Each wing of this UAV plugs onto the body with one joiner, which stays bonded in the wing. We need 200 a year.

Take the joint between wing and body as datum. Inboard there is a sleeve with a 22.225 mm bore, reamed 210 mm deep and countersunk at its mouth. Outboard is the wing's spar, a tube with a 22.2 mm bore, open for more than 400 mm. The two axes meet at the joint at 1.2°, which takes up dihedral and sweep.

The joiner alone carries the wing's bending across the joint: 250 N m at 3.8 g. A separate pin takes twist, and a strap keeps the wing from sliding off. Crews fit and remove the wings by hand, in salt air.

The bores fix the outside at 22 mm, so strength has to come from wall and alloy. With a 2 mm wall the section modulus is 577 mm³, and 250 N m gives 433 MPa. That rules out 6061-T6, which yields near 275 MPa. 7075-T6 yields near 500, so I take drawn tube in that alloy and anodise it against salt.

A straight joiner would bind in one of the bores, so the tube is bent once by 1.2°. I use a 600 mm radius: the outer fibre stretches 11 / 600 = 1.8%, which the hard alloy stands, and the curve occupies only about 13 mm at the joint.

It reaches 205 mm inboard, just short of the end of the reamed bore, and 230 mm into the spar. Over 205 mm the moment becomes a pair of forces of about 1.2 kN. Both ends have a 1 mm chamfer to find the bore.

The model, in CadQuery:

```python
"""Wing joiner."""

import math

import cadquery as cq

DIHEDRAL, INCIDENCE = 1, 1.5
WING = dict(span=1410, spar=((78, 9.7), (100, 6)))
JOINER = dict(d=22, wall=2, inboard=205, outboard=230, r=600, chamfer=1)

WING_TURN = cq.Location((0, 0, 0), (0, 1, 0), -DIHEDRAL) * cq.Location((0, 0, 0), (1, 0, 0), -INCIDENCE)


def spar_point(panel, x):
    (y0, z0), (y1, z1) = panel["spar"]
    return cq.Vector(x, y0 + (y1 - y0) * x / panel["span"], z0 + (z1 - z0) * x / panel["span"])


SPAR_WAY = cq.Vector((WING_TURN * cq.Location(spar_point(WING, WING["span"]) - spar_point(WING, 0))).toTuple()[0])
JOINER_BEND = SPAR_WAY.getAngle(cq.Vector(1, 0, 0))  # takes up dihedral and sweep

along, across = math.cos(JOINER_BEND), math.sin(JOINER_BEND)
tangent = JOINER["r"] * math.tan(JOINER_BEND / 2)  # from the corner to each end of the bend

path = (
    cq.Workplane("XY")
    .moveTo(-JOINER["inboard"], 0)
    .lineTo(-tangent, 0)
    .tangentArcPoint((tangent * along, tangent * across), relative=False)
    .lineTo(JOINER["outboard"] * along, JOINER["outboard"] * across)
)

joiner = (
    cq.Workplane("YZ", origin=(-JOINER["inboard"], 0, 0))
    .circle(JOINER["d"] / 2)
    .circle(JOINER["d"] / 2 - JOINER["wall"])
    .sweep(path)
)
rims = [end.outerWire().Edges()[0] for end in joiner.faces("%PLANE").vals()]
joiner = joiner.newObject(rims).chamfer(JOINER["chamfer"])

result = joiner
```
